Filament of 1.75 mm reaches a print head through a loose plastic tube, 4 mm outside, and the tube's end needs a fixed shoulder in front of the feed wheel. The support is a 5 mm plate with a hole of 5.98; the filament runs parallel to the plate, 10 above it and straight over the hole, and must pass on freely. Nothing may stand out behind the plate, the tube's direction is set at assembly, and the yearly number is 2,500.

A small round post does this with one cross hole. Its 6 mm stem is pressed into the plate, and it can be turned to the tube's direction before it goes in. The stem is 4.5 long, so it ends 0.5 short of the plate's rear face, and the 10 mm body's shoulder sets the height.

The cross hole lies 10 above that shoulder. From one side it is 4.1 wide and 6 deep, a loose seat for the tube. From there a 2.5 mm hole goes on through, which leaves the tube a step of 0.8 mm to stop on and the filament 0.75 mm of play.

With the body 15 high, nearly 3 mm of metal stays above the seat and on both sides of it. I turn it from stainless 303, which cuts cleanly and won't rust where filament rubs it bare.

The model, in FreeCAD:

```python
"""Guide post."""

import FreeCAD as App
import Part
from FreeCAD import Vector

X = Vector(1, 0, 0)
Z = Vector(0, 0, 1)
HEAD_WALL = (10, 15)
SEAT_POST_D = 10

stem_d = 6
height = 15
start = HEAD_WALL[0] - HEAD_WALL[1] + 0.5
edge = 0.3

# The (radius, z) points of the outside, with every standing edge chamfered.
points = [
    (0, start),
    (stem_d / 2 - edge, start),
    (stem_d / 2, start + edge),
    (stem_d / 2, 0),
    (SEAT_POST_D / 2 - edge, 0),
    (SEAT_POST_D / 2, edge),
    (SEAT_POST_D / 2, height - edge),
    (SEAT_POST_D / 2 - edge, height),
    (0, height),
]
profile = Part.Face(Part.makePolygon([Vector(r, 0, z) for r, z in points + points[:1]]))
post = profile.revolve(Vector(0, 0, 0), Z, 360)

# guide's seat
seat_d = 4.1
seat_depth = 6
over = 1
seat_end = Vector(SEAT_POST_D / 2 - seat_depth, 0, HEAD_WALL[0])
seat = Part.makeCylinder(seat_d / 2, seat_depth + over, seat_end, X)
point = Part.makeCone(seat_d / 2, 0, 0.3 * seat_d, seat_end, -X)  # the drill's point

# filament way
way = Part.makeCylinder(2.5 / 2, SEAT_POST_D + 2 * over, Vector(-SEAT_POST_D / 2 - over, 0, HEAD_WALL[0]), X)

result = post.cut(seat).cut(point).cut(way).removeSplitter()
Part.show(result)
```
